A 95 kg hospital robot stands on three driven balls. This part ties drives, batteries, frame and bumper together.

Positions in mm, x forward, y left of the robot's upright axis:
- Drive spigots, 130 mm, at (302,0), (−175,±175), headings 0° and ±120°. Round each, M5 screws at 73.55 mm radius, every 90° from the heading, 17.5 mm to either side.
- M6 screws from above: frame (−78,±95), (165,±95), (252,±95); tie rods (−26.5,0), (113.5,0). From below: skids (146,±185), (−37,±237).
- M5 from above: (13.5,0), (73.5,0), (−1.5,±188), (88.5,±188).
- M5 from below: (279,±117), (−262,±118), (180,±174), (−111,±248), (308,±100), (−270,±49).
- M6 studs (210,±151), (−74,±240); M3 switches (189,±159), (−97,±239).
- Room: 13 mm inside an outline of 100 mm radius about (305,0) and 108 mm about (−175,±168), joined by 750 mm flanks and a 1,500 mm back.
- Load: 932 N between the balls.
- 100 a year.

Everything bolts to one level, so a flat plate does the job: aluminium 6061-T6, laser-cut, with the small holes drilled and tapped in a jig and the edges broken.

Thickness follows from sag. Take all 932 N midway on the 477 mm between front and rear balls, on a section about 475 mm wide. At 8 mm the stress is 22 MPa and the sag 1.5 mm; 5 mm would sag 6 mm. Eight millimetres also give the M6 threads 1.3 diameters, so frame, rods and skids need no nuts.

The outline lies 14 mm inside the body's, clear of the moving bumper. About 22 mm of plate remains outside the drives' holes. These are 130.4 mm, for 0.2 mm of play round each spigot. Screws and studs that thread into a neighbour or a nut get clearance holes; the others get threads.

The part in OpenSCAD (millimetres):

```openscad
// Base plate.

$fn = 96;

BASE_PLAN = [[305, 0, 100], [-175, 168, 108], [0, 750, 1500]];  // nose and rear corners (x, y, radius), bows
PLATE_T = 8;
PLATE_INSET = 14;
MOUNT_RUNS = [264, 578];
MOUNT_INSET = 34;
SENSOR_RUN = 24;
SENSOR_INSET = 26;
REST_RUN = 39;
REST_INSET = 28;
TONGUE_RUN = 150;
TONGUE_BACK = 50;
TONGUE_REST = 22;
POST_RUN = 185;
POST_BACK = 120;
POST_INSET = 26;
SKID_RUNS = [340, 540];
SKID_INSET = 32;
BALL_SPOTS = [[302, 0, 0], [-175, 175, 120], [-175, -175, 240]];  // x, y, heading
SPIGOT_D = 130;
GUIDE_R = 73.55;
FORK_SCREW = 17.5;
BATTERY = [197, 165, 170];
BATTERY_X = 43.5;
BATTERY_GAP = 10;
BATTERY_Y = BATTERY[1] + BATTERY_GAP / 2;
BOX_SCREW = 30;
ROD_X = 70;
STOP_SCREWS = [45, 18];
BRIDGE_X = [-62, 149];
LEG_HOLE_Y = 95;
LEG_FOOT = [16, 95];
STRUT_REACH = 88;
STRUT_SCREW = 15;
SENSOR_TAB = 11;
CLEAR_5 = 5.5;
CLEAR_6 = 6.6;
SIDES = [1, -1];

function angle_of(v) = atan2(v[1], v[0]);

// Centre of the bow that touches the corner circles a and b from outside.
function bow_centre(a, b, bow) =
    let (
        p = [a[0], a[1]],
        q = [b[0], b[1]],
        gap = norm(q - p),
        way = (q - p) / gap,
        inward = [-way[1], way[0]],
        along = (gap^2 + (bow - a[2])^2 - (bow - b[2])^2) / (2 * gap)
    )
    p + way * along + inward * sqrt((bow - a[2])^2 - along^2);

NOSE = [BASE_PLAN[0][0], BASE_PLAN[0][1]];
REAR = [BASE_PLAN[1][0], BASE_PLAN[1][1]];
SIDE_CENTRE = bow_centre(BASE_PLAN[0], BASE_PLAN[1], BASE_PLAN[2][1]);
BACK_CENTRE = bow_centre(BASE_PLAN[1], [REAR[0], -REAR[1], BASE_PLAN[1][2]], BASE_PLAN[2][2]);
NOSE_END = angle_of(NOSE - SIDE_CENTRE);
SIDE_END = angle_of(REAR - SIDE_CENTRE);
REAR_END = angle_of(REAR - BACK_CENTRE);

// The left half of the plan as tangent arcs, anticlockwise from the nose:
// centre, radius, first angle, last angle, steps
ARCS = [
    [NOSE, BASE_PLAN[0][2], 0, NOSE_END, 100],
    [SIDE_CENTRE, BASE_PLAN[2][1], NOSE_END, SIDE_END, 200],
    [REAR, BASE_PLAN[1][2], SIDE_END, REAR_END, 200],
    [BACK_CENTRE, BASE_PLAN[2][2], REAR_END, 180, 100]
];

function chord(arc) = 2 * arc[1] * sin((arc[3] - arc[2]) / arc[4] / 2);
function run_of(arc) = arc[4] * chord(arc);
function on_arc(arc, step, inset) =
    let (a = arc[2] + (arc[3] - arc[2]) * step / arc[4])
    arc[0] + (arc[1] - inset) * [cos(a), sin(a)];

// The step of the outline nearest to a run from the nose, moved inside by the inset.
function on_base(run, inset, k = 0) =
    k < len(ARCS) - 1 && run > run_of(ARCS[k])
        ? on_base(run - run_of(ARCS[k]), inset, k + 1)
        : on_arc(ARCS[k], round(run / chord(ARCS[k])), inset);

BASE_BACK = run_of(ARCS[0]) + run_of(ARCS[1]) + run_of(ARCS[2]) + run_of(ARCS[3]);

module section(inset = 0) {
    left = [
        for (arc = ARCS) for (i = [0 : arc[4] - 1]) on_arc(arc, i, inset),
        on_arc(ARCS[3], ARCS[3][4], inset)
    ];
    right = [for (i = [len(left) - 2 : -1 : 1]) [left[i][0], -left[i][1]]];
    polygon(concat(left, right));
}

module both_sides() {
    children();
    mirror([0, 1, 0]) children();
}

module drilled(places, d) {
    for (at = places) translate(at) circle(d = d);
}

module drive_holes() {
    circle(d = SPIGOT_D + 0.4, $fn = 192);
    for (a = [0, 90, 180, 270])
        rotate(a) drilled([for (side = SIDES) [GUIDE_R, side * FORK_SCREW]], CLEAR_5);
}

module base_plate() {
    linear_extrude(PLATE_T)
    difference() {
        section(PLATE_INSET);

        for (spot = BALL_SPOTS)
            translate([spot[0], spot[1]]) rotate(spot[2]) drive_holes();

        both_sides() {
            // posts
            drilled([for (run = [POST_RUN, BASE_BACK - POST_BACK]) on_base(run, POST_INSET)], CLEAR_5);
            // rests
            drilled([for (run = MOUNT_RUNS) on_base(run + REST_RUN, REST_INSET)], CLEAR_5);
            drilled([for (run = [TONGUE_RUN, BASE_BACK - TONGUE_BACK]) on_base(run, TONGUE_REST)], CLEAR_5);
            // mounts
            drilled([for (run = MOUNT_RUNS) on_base(run, MOUNT_INSET)], CLEAR_6);
            // bumper sensors
            drilled([for (run = MOUNT_RUNS) on_base(run + SENSOR_RUN, SENSOR_INSET + SENSOR_TAB)], 3);
            // battery stops
            drilled([for (side = SIDES) [BATTERY_X + side * STOP_SCREWS[0], BATTERY_Y + STOP_SCREWS[1]]], 5);
            // bridge legs and struts
            drilled([
                [BRIDGE_X[0] - LEG_FOOT[0], LEG_FOOT[1]],
                [BRIDGE_X[1] + LEG_FOOT[0], LEG_FOOT[1]],
                [BRIDGE_X[1] + STRUT_REACH + STRUT_SCREW, LEG_HOLE_Y]
            ], 6);
            // skids
            drilled([for (run = SKID_RUNS) on_base(run, SKID_INSET)], 6);
        }

        // battery box and rods
        drilled([for (side = SIDES) [BATTERY_X + side * BOX_SCREW, 0]], 5);
        drilled([for (side = SIDES) [BATTERY_X + side * ROD_X, 0]], 6);
    }
}

base_plate();
```
